Dust from the robot travels up inside its dock to the bag, and this is the upright stretch of that path.

Everything lies on one vertical axis; heights are from the floor of the lower socket. The socket is 32 mm across at its mouth, narrows slightly, and is 10 mm deep, with a 28.75 mm air hole in its floor. At the top a rubber elbow is pushed on: its bore is 31.35 mm for the last 11 mm, and its inner shoulder lies at 239 mm. On the way the path crosses a deck at 144 to 147 mm through a 33.2 mm hole.

The fan can pull 20 kPa below the room's pressure. Grit and hair fly through, and nothing may snag them. The piece is not removed in service. 50,000 a year.

A straight, smooth bore with plain ends is a piece of tube, so it is sawn from PVC tube and needs no tool of its own. A moulding this long would need draft, and the bore would then vary along its length.

The tube is 31.75 mm outside. It slips into the socket, where it is glued, and spreads the elbow by 0.4 mm for a tight joint. It passes the deck with 0.7 mm all round. The wall is 1.5 mm, so the 28.75 mm bore continues the hole below it without a ledge.

Vacuum is no danger to this wall. With a stiffness of 3,000 MPa, a long tube buckles at about 2 x 3,000 / 0.86 x (1.5 / 30.25)³ = 0.85 MPa, some forty times the 20 kPa. The length is 239 mm, from the socket's floor to the elbow's shoulder.

CAD program (FreeCAD, mm):

```python
"""Riser, about its axis. z = 0 is the floor that the dock stands on, 39 below the socket's floor."""

import FreeCAD as App
import Part
from FreeCAD import Vector

RISER_D = 31.75
TROUGH_TOP = 39
INLET_Z = 296

RISER_TOP = INLET_Z - 18


def rod(d, z0, z1):
    return Part.makeCylinder(d / 2, z1 - z0, Vector(0, 0, z0))


tube = rod(RISER_D, TROUGH_TOP, RISER_TOP).cut(rod(RISER_D - 3, TROUGH_TOP, RISER_TOP))

result = tube
Part.show(result)
```
